- Needed: 40 a year, two for each ejector. The pair carries an arm to and fro over 160 mm, about 480 times an hour, 4,000 hours a year.
- Datum: the arm's face, drawn fully back; distances run toward the guide.
- Arm: 20 mm thick, with a 6.6 mm hole on the axis for an M6 x 30 screw.
- Guide: a fixed block from 165 to 275 mm, with a sintered bronze bush at each end. Bore 12.02 mm; flanges stand out 2 mm at both ends.
- The rod must fill both bushes at every position.
- If the tool on the arm jams, 39 N acts parallel to the rods, 110 mm to one side of the pair's middle.
- Clean indoor air, no added oil.

Nearly two million strokes a year in bronze bushes call for a hard, smooth surface, so the rod is hardened shaft steel. At 11.96 mm it runs with 0.06 mm of play.

Drawn back, the outer flange ends at 277 mm, so a length of 280 mm keeps both bushes filled.

A push to one side could make the rods bind. The bushes resist it over 114 mm, with 39 x 110 / 114 = 38 N at each end. At a friction of 0.15 that costs 2 x 0.15 x 38 = 11 N, well below the 39 N available, so the pair keeps sliding. Each rod takes half of 4.3 N m; at its tapped end, with 157 mm³, that is 14 MPa.

Ends are faced, chamfered by 0.5 mm so that they don't scrape the bushes, and tapped M6, 14 mm deep. Both are alike, so either can go to the arm.

CAD program (FreeCAD, mm):

```python
"""Ejector rod."""

import FreeCAD as App
import Part
from FreeCAD import Vector

UP = Vector(0, 0, 1)
DOWN = Vector(0, 0, -1)
PITCH = {3: 0.5, 4: 0.7, 5: 0.8, 6: 1, 8: 1.25, 12: 1.75, 16: 2}


def size(ends):
    return ends[1] - ends[0]


RUNNING = 0.04
ROD_D = 12
ROD_X = (330, 610)


def bore(shape, d, depth, point, way):
    return shape.cut(Part.makeCylinder(d / 2, depth, point, way))


def thread(shape, d, depth, point, way):
    """A blind thread, drilled three pitches deeper."""
    shape = bore(shape, d, depth, point, way)
    core = round(d - PITCH[d] + 0.001, 1)
    return bore(shape, core, depth + 3 * PITCH[d], point, way)


d = ROD_D - RUNNING
length = size(ROD_X)
screw = 6
depth = 14
edge = 0.5

bar = Part.makeCylinder(d / 2, length)
bar = bar.makeChamfer(edge, [e for e in bar.Edges if isinstance(e.Curve, Part.Circle)])
bar = thread(bar, screw, depth, Vector(0, 0, 0), UP)
bar = thread(bar, screw, depth, Vector(0, 0, length), DOWN)

result = bar
Part.show(result)
```
